This fixed axle carries the idler wheel of a robot's track belt and is moved to tension the belt. 600 a year; wet, gritty service.

Measured each way from the wheel's middle:
- two ball bearings, 12 × 28 × 8, with their inner rings between 29 and 37 mm;
- loose sleeves of 12.1 mm bore from 37 to 51.5 mm;
- side plates from 51.5 to 54.9 mm, with slots 12.3 mm wide along the belt;
- outside each plate a thin M12 × 1 nut, 6 mm thick, which clamps plate, sleeve and inner ring;
- at 67.9 mm an M5 tension screw, parallel to the slot, which pulls the axle along and is then locked by a plain M5 nut.

The belt pulls with up to 400 N along the slot. While tensioning, the clamp nuts are slack and the two screws carry it all.

Everything is clamped against the axle, so it needs a shoulder. The middle 58 mm is 16 mm across, and the rings stop on its ends. Beyond that the axle is 12 mm, threaded M12 × 1 from within each plate's thickness outward.

The ends drop to 10 mm so that the clamp nuts pass over them. There the M5 holes go across, and a flat 4 mm from the axis gives the lock nut a square seat.

Tensioning is the worst case. Each screw pulls 200 N, 35 mm outside the bearing's middle, so 7 N m bends the 12 mm section at the shoulder: 7000 / 170 mm³ = 41 MPa. Stainless 303 carries that easily, resists the water and turns cleanly. Both ends are alike, so it can't be fitted the wrong way round in the wheel. Flats and cross holes are the only milled features.

CAD program (CadQuery, mm):

```python
"""Idler axle."""

import cadquery as cq

PLATE_T = 3.42
CHAMFER = 0.5
SHAFT_D = 12
BEARING_W = 8
SPAN = 103
TENSION_OUT = 13
TENSION_FLAT = 4
TENSION_FLAT_L = 11
AXLE_OUT = 19
NOSE_D = 10
NOSE_L = 12
BELT_W = 90
RECESS = 8
HUB_L = BELT_W - 2 * RECESS
AXLE_SHOULDER = HUB_L / 2 - BEARING_W
SHOULDER_D = 16


def both_ends(outline):
    """An outline from the upper end inward, and the same at the lower end."""
    upper = [(0, outline[0][1]), *outline]
    return [*upper, *[(r, -z) for r, z in upper[::-1]]]


IDLER_AXLE_L = SPAN + 2 * (PLATE_T + AXLE_OUT)
AXLE_THREAD = (SPAN / 2 + 1, IDLER_AXLE_L / 2 - NOSE_L)
TENSION_Z = SPAN / 2 + PLATE_T + TENSION_OUT


def journal_outline(end):
    return [(SHAFT_D / 2 - CHAMFER, end), (SHAFT_D / 2, end - CHAMFER), (SHAFT_D / 2, AXLE_SHOULDER), (SHOULDER_D / 2, AXLE_SHOULDER)]


IDLER_END = [(NOSE_D / 2 - CHAMFER, IDLER_AXLE_L / 2), (NOSE_D / 2, IDLER_AXLE_L / 2 - CHAMFER), (NOSE_D / 2, AXLE_THREAD[1]), *journal_outline(AXLE_THREAD[1])]

end = IDLER_AXLE_L / 2

# flats for the lock nuts
flats = (
    cq.Workplane("XY")
    .pushPoints([(-TENSION_FLAT - SHAFT_D / 2, 0, end), (-TENSION_FLAT - SHAFT_D / 2, 0, -end)])
    .box(SHAFT_D, SHAFT_D, 2 * TENSION_FLAT_L)
)

# M5
tension_holes = (
    cq.Workplane("YZ")
    .pushPoints([(0, TENSION_Z), (0, -TENSION_Z)])
    .circle(2.5)
    .extrude(SHAFT_D, both=True)
)

# its nuts clamp each plate through a sleeve and a bearing's inner ring against the shoulder
axle = (
    cq.Workplane("XZ")
    .polyline(both_ends(IDLER_END))
    .close()
    .revolve(360, (0, 0, 0), (0, 1, 0))
    .cut(flats)
    .cut(tension_holes)
)

result = axle
```
